- Keeps hands out of the mast of a driverless stacker, between its battery cover and its control box. The chains behind it must stay in view for the daily check.
- Datum: the front face of two upright steel rails; heights from the floor.
- The rails are 30 mm wide, with centres 308 mm either side of the middle. Each has M5 threads at heights of 859, 1,027 and 1,195 mm.
- Free height: from 826 mm to 1,287 mm.
- Behind the rails' face, chains that stand still begin at 14 mm; moving uprights begin at 35 mm. The two lift chains have their centres 230 mm either side of the middle. On one side, 150 mm from the middle, the eye of a draw wire goes up and down with the forks; it begins at 10 mm.
- Somebody may lean a hand on it.
- 5 to 40 °C, indoors; 200 a year.

The chains must be seen, and a hand must not get through, so this is a slotted sheet. It is laser-cut from 3 mm steel sheet S235, 638 x 455 mm, with 6 mm corner radii, then deburred and powder-coated. A flat part needs no forming tool.

It laps 26 mm onto each rail and runs from 829 to 1,284 mm, so that it ends 3 mm inside the free height below and above. Gaps of 10 mm would let a finger in to the moving parts. A clear sheet would show more of the chains, but it is too soft: held at its sides only, 4 mm polycarbonate bends 14 mm in the middle under a push of 16 N, and 10 mm where the draw wire's eye runs. A hand that leans on it would press it into the eye's path. The steel sheet bends about 4 mm under 150 N in the middle, and stays clear of the eye.

In front of each lift chain it has a row of 27 slots 8 mm high and 50 mm long, 8 mm apart, to see the chain through. What the bars between them hide comes into view from a little higher or lower. By ISO 13857, slots 8 mm high must be at least 20 mm from what moves: the uprights begin 35 mm behind the sheet, and the eye runs 55 mm to the side of the slots.

Six 6.6 mm holes take the M5 screws with 0.8 mm of play all round, for the scatter of the welded rails. Sheet and rails are both steel, so warmth doesn't stress the sheet at the holes.

CAD program (build123d, mm):

```python
"""Mast guard. The rails' front face is at x = 468 and the sheet lies before it, toward -x; z is the height from the floor."""

import math
from build123d import *

CUT = Mode.SUBTRACT
WAY = {"x": (1, 0, 0), "y": (0, 1, 0), "z": (0, 0, 1), "-x": (-1, 0, 0), "-y": (0, -1, 0), "-z": (0, 0, -1)}
CLEAR = {3: 3.4, 4: 4.5, 5: 5.5, 6: 6.6, 8: 9, 10: 11, 12: 13.5, 16: 17.5}  # ISO 273 clearance holes


def across(axis, at):
    """The sketch plane square to an axis: (y, z) across x, (x, z) across y, (x, y) across z."""
    return {"x": Plane.YZ.offset(at), "y": Plane.XZ.offset(-at), "z": Plane.XY.offset(at)}[axis]


def grid(us, vs):
    return [(u, v) for u in us for v in vs]


def both(u):
    return (-u, u)


def frame(u0, u1, v0, v1, r=0):
    return [(u0, v0, r), (u1, v0, r), (u1, v1, r), (u0, v1, r)]


def outline(corners):
    """A face through corners (u, v) or (u, v, radius)."""
    points, turns = [Vector(*c[:2]) for c in corners], []
    for k, p in enumerate(points):
        a, b = (points[k - 1] - p).normalized(), (points[(k + 1) % len(points)] - p).normalized()
        r, half = (*corners[k], 0)[2], math.radians(a.get_angle(b)) / 2
        run = r / math.tan(half)
        turns.append((p + a * run, p + (a + b).normalized() * (r / math.sin(half) - r), p + b * run) if r else (p, p, p))
    edges = []
    for (start, middle, end), following in zip(turns, turns[1:] + turns[:1]):
        if (end - start).length > 1e-6:
            edges.append(Edge.make_three_point_arc(start, middle, end))
        if (following[0] - end).length > 1e-6:
            edges.append(Edge.make_line(end, following[0]))
    return Face(Wire(edges))


def plate(axis, a, b, corners, mode=Mode.ADD):
    """Extrudes an outline along an axis from a to b."""
    extrude(across(axis, min(a, b)) * outline(corners), abs(b - a), dir=WAY[axis], mode=mode)


def pins(axis, a, b, d, centres=((0, 0),), mode=Mode.ADD):
    """Extrudes circles along an axis from a to b."""
    discs = [across(axis, min(a, b)) * Pos(*c) * Face(Wire.make_circle(d / 2)) for c in centres]
    extrude(discs, abs(b - a), dir=WAY[axis], mode=mode)


def holes(axis, a, b, d, centres=((0, 0),)):
    pins(axis, a, b, d, centres, CUT)


REAR_X, REAR_T = 458, 10  # wall behind the battery
RAIL_X = REAR_X + REAR_T
RAIL_Y = 308
CHAIN_Y = 230
GUARD_Z, GUARD_CLIPS = (829, 1284), grid(both(RAIL_Y), (859, 1027, 1195))
GUARD_SLOTS = [frame(y - 25, y + 25, z, z + 8, 3) for y, z in grid(both(CHAIN_Y), range(845, 1262, 16))]  # the lift chains are seen through them

with BuildPart() as part:
    plate("x", RAIL_X - 3, RAIL_X, frame(-RAIL_Y - 11, RAIL_Y + 11, *GUARD_Z, 6))
    holes("x", RAIL_X - 3, RAIL_X, CLEAR[6], GUARD_CLIPS)
    for slot in GUARD_SLOTS:
        plate("x", RAIL_X - 3, RAIL_X, slot, CUT)

result = part.part
```
